Needed: 24 guards a year for the upper side rails of a 500 kg underwater vehicle, which knocks against steel legs and boats.

- The rail's outer face is flat, 1,159 mm long and 30 mm high.
- It has 17 M6 threads at mid-height, 69 mm apart and centred on the length.
- At one end the next guard turns through 90°, at the other through 45°. The guards should meet without a gap.
- One part must serve both sides of the vehicle.
- The guard may stand out 30 mm.
- Steady push: 0.51 kN, besides knocks.
- Sea water, sun and scraping. It should add no weight in water.
- Crews replace worn guards with hand tools.

HDPE is tough, slides on steel and is slightly lighter than sea water. It comes as extruded strip, so at 24 a year I need only saw, drill and rout it.

The strip is 30 mm high like the rail, and 15 mm thick, half of the room allowed. Its edges are rounded to 4 mm so that they don't catch.

Mitres of 45° and 22.5° halve the two corner angles. They make the outer face about 21 mm longer than the rail. The section is symmetrical about mid-height, so turning the strip over makes it fit the other side.

The middle one of the 17 holes is round, 6.6 mm. The other 16 are slots along the strip, 6.6 mm wide and 12 mm long. I leave out counterbores, which keeps the full thickness under each head. The price is that the heads stand proud and get scuffed.

With round holes alone, the guard would fit only near the temperature at which it was drilled. HDPE shrinks about 0.15 mm per metre and kelvin more than the aluminium rail. On a deck 20 K colder, the end holes, 552 mm from the middle, therefore lie 1.7 mm off their threads, and a round hole has only 0.3 mm of play. The slots give 3 mm each way. They need a router besides the saw and drill. The screws are only nipped up, with thread locker, so that the strip can slide under their heads. The mitres will still open by 2 to 3 mm in such cold, so the guards meet without a gap only near the drilling temperature. Sawing them longer is no cure, for they would jam in the warmth. That need is missed, and before any are made the buyer must say whether a 3 mm gap in the cold will do or the corners need another joint. The model below has plain mitres.

The part in CadQuery (millimetres):

```python
"""Side bumper."""

import math
import cadquery as cq

HALF = 645  # half the square over the rails
CHEEK = 286  # the 45 degree corners of the nose
NOSE_Y = -800
KINK_Y, NOSE_X = NOSE_Y + CHEEK, HALF - CHEEK
RAIL_H = 30
BUMPER_T, BUMPER_R = 15, 4
SCREW_HOLE, SLOT_L = 6.6, 12  # the strip shrinks more than the rail, so only the middle hole is round
RUNS = {"long": (2 * HALF, 45, 45, 17, 78), "side": (HALF - KINK_Y, 45, 22.5, 17, 69),
        "cheek": (CHEEK * math.sqrt(2), 22.5, 22.5, 5, 88), "nose": (2 * NOSE_X, 22.5, 22.5, 9, 84)}


def run_screws(run):
    count, pitch = RUNS[run][3:]
    return [(k - (count - 1) / 2) * pitch for k in range(count)]


def mitred(run, depth):
    """The plan of a run that lies along x with the rail's outer face on y = 0, both ends mitred."""
    length, start, end = RUNS[run][:3]
    return [
        (-length / 2, 0),
        (-length / 2 - depth * math.tan(math.radians(start)), -depth),
        (length / 2 + depth * math.tan(math.radians(end)), -depth),
        (length / 2, 0),
    ]


run = "side"

piece = (
    cq.Workplane("XY")
    .polyline(mitred(run, BUMPER_T)).close()
    .extrude(RAIL_H / 2, both=True)
    .edges("|X").fillet(BUMPER_R)
    .copyWorkplane(cq.Workplane("XZ", origin=(0, -BUMPER_T, 0)))
    .pushPoints([(0, 0)])
    .hole(SCREW_HOLE, BUMPER_T)
    .copyWorkplane(cq.Workplane("XZ", origin=(0, -BUMPER_T, 0)))
    .pushPoints([(x, 0) for x in run_screws(run) if x])
    .slot2D(SLOT_L, SCREW_HOLE)
    .cutBlind(-BUMPER_T)
)

result = piece
```
